- Function: roof over the rear of an incubator shaker's cabinet. It carries the lid's hinge, the lid switch and a hanging tray of electronics.
- Coordinates in mm: x from the centre plane, y forward from the cabinet's rear face, z up from the bench.
- Side panels: inner faces at x = ±273.1. Their rear flanges reach inward to x = ±260.
- Hinge: a 500 mm leaf on z = 546, M4 screws at y = 252, x = 0, ±110, ±220. The lid's two gas springs can load it with up to 100 N.
- Front face at y = 265: an 8 mm square foam seal centred on z = 539.5, and below it an M12 switch at x = 210, z = 527, with 14 mm nuts on both sides.
- Rear cover on y = 0: M4 screws at z = 536, x = ±75, ±225.
- Tray below the roof: M4 fixings at (x, y) = (-50, 44) and (225, 44).
- Quantity: 400 a year. The front part meets chamber air at 5 to 60 °C.

Hinge, switch and cover need faces in three different planes. One 1.9 mm steel sheet, laser-cut and folded down on four sides, provides them without brackets. It is welded into the cabinet and powder-coated with it.

The front flange is 28 mm deep because seal and switch sit one above the other. The switch nut's corners reach down to z = 518.9 and the flange ends at 518. A 20 mm flange would end 1 mm below the switch's centre.

The side flanges are 17 mm deep and lie against the side panels for spot welds. The front and rear flanges are 519 mm wide, which leaves 0.5 mm to each side panel's rear flange.

Nine clinch nuts take the hinge and cover screws, as M4 in 1.9 mm sheet would have fewer than three turns of thread. The tray hangs from two pressed-in studs, so no screw heads show on the roof.

CAD program (OpenSCAD, mm):

```openscad
// Top panel.

$fn = 96;

PANEL_T = 1.9;
BEND = 2 * PANEL_T;
HALF_W = 275;
TOP = 546;
front = 265;  // the edge that the lid shuts on
INSIDE = HALF_W - PANEL_T;
REAR_FLANGE = 15;
LAP = 17;
NUT_HOLE = 5.4;
STUD_HOLE = 4;
TOP_SCREW_X = [-225, -75, 75, 225];
TOP_SCREW_Z = 536;
HINGE = [267, 549];
HINGE_X = [-220, -110, 0, 110, 220];
FIXED_HOLE = 15;
SWITCH_X = 210;
SWITCH_Z = 527;
SWITCH_D = 12;
TRAY_STUDS = [[-50, 44], [225, 44]];
eps = 0.01;

module at_x(x) {
    translate([x, 0, 0]) rotate([90, 0, 90]) children();
}

// Looks toward the rear.
module at_y(y) {
    translate([0, y, 0]) rotate([90, 0, 0]) children();
}

module at_z(z) {
    translate([0, 0, z]) children();
}

function arc(centre, r, from, to, steps = $fn / 4) =
    [for (i = [0:steps]) let (a = from + (to - from) * i / steps) centre + r * [cos(a), sin(a)]];

// Sheet from u0 to u1 with its upper face at TOP, and a flange down from each end.
module bent(u0, u1, flange0, flange1, width, t = PANEL_T) {
    c0 = [u0 + BEND, TOP - BEND];
    c1 = [u1 - BEND, TOP - BEND];
    linear_extrude(width, center = true)
        polygon(concat(
            [[u1, TOP - flange1]],
            arc(c1, BEND, 0, 90),
            arc(c0, BEND, 90, 180),
            [[u0, TOP - flange0], [u0 + t, TOP - flange0]],
            arc(c0, BEND - t, 180, 90),
            arc(c1, BEND - t, 90, 0),
            [[u1 - t, TOP - flange1]]
        ));
}

// Holes that reach depth to both sides of the plane.
module holes(points, d, depth) {
    for (p = points)
        translate(p) cylinder(d = d, h = 2 * (depth + eps), center = true);
}

difference() {
    union() {
        at_x(0) bent(0, front, 20, 28, 2 * (HALF_W - REAR_FLANGE) - 1);
        at_y(front / 2) bent(-INSIDE, INSIDE, LAP, LAP, front - 2 * BEND);
    }
    at_y(0) holes([for (x = TOP_SCREW_X) [x, TOP_SCREW_Z]], NUT_HOLE, PANEL_T);
    at_z(TOP) holes([for (x = HINGE_X) [x, HINGE[0] - FIXED_HOLE]], NUT_HOLE, PANEL_T);
    at_z(TOP) holes(TRAY_STUDS, STUD_HOLE, PANEL_T);
    at_y(front) holes([[SWITCH_X, SWITCH_Z]], SWITCH_D + 0.4, PANEL_T);
}
```
